Each joint of a small watch chain needs a hinge pin. There are five in a watch, so 500,000 a year.

Measured from the joint's middle, along the pin:

- A tongue or lug, up to 2.3 mm wide, has a 1.1 mm hole and must swing freely.
- On each side stands a zinc prong with a 1.05 mm hole. Its inner face is at 1.45 mm and its outer face at 3.8 mm in the narrowest link.
- The pin must stay in the prongs for the life of the watch, with no end standing out to catch on cloth.
- The chain is pulled with up to 30 N.
- Splashes, sweat and daily wiping. The pin is pushed in from one side with a small hand press.

The pin has to be tight in the fork and loose in the tongue, yet go in from one side. So only its last 1.8 mm is knurled, to 1.15 mm; the rest is a plain 1.0 mm shank that passes the first prong, the tongue and most of the way home without force. The knurl lies wholly inside one prong and bites 0.05 mm a side into its 1.05 mm hole. A cone 0.25 mm long leads it in.

The plain end has 0.025 mm of play a side in its prong, and 30 N bends it only about 0.03 mm, so the knurled prong takes nearly the whole load. The knurl starts 1.95 mm from the joint's middle. That is up to 58.5 N·mm, or 596 MPa in a 1 mm pin. Stainless steel 304 yields at about 205 MPa annealed and 515 MPa quarter-hard, so the wire must be cold-drawn to half-hard, which yields at about 760 MPa. The steel also needs no plating, which would wear off in the joint.

The length is 7.5 mm, so the ends stop just inside the outer faces. Both ends are chamfered 0.1 mm. The pins are cut and formed from the half-hard wire on a header, then knurled and tumbled.

The model, in OpenSCAD:

```openscad
// Chain pin.

$fn = 96;

pin_d = 1;
pin_l = 7.5;
knurl_d = 1.15;
knurl_l = 1.8;
knurl_lead = 0.25;
chamfer = 0.1;

module pin() {
    rotate_extrude()
        polygon([
            [0, -pin_l / 2],
            [pin_d / 2 - chamfer, -pin_l / 2],
            [pin_d / 2, -pin_l / 2 + chamfer],
            [pin_d / 2, pin_l / 2 - knurl_l - knurl_lead],
            [knurl_d / 2, pin_l / 2 - knurl_l],
            [knurl_d / 2, pin_l / 2 - chamfer],
            [knurl_d / 2 - chamfer, pin_l / 2],
            [0, pin_l / 2],
        ]);
}

pin();
```
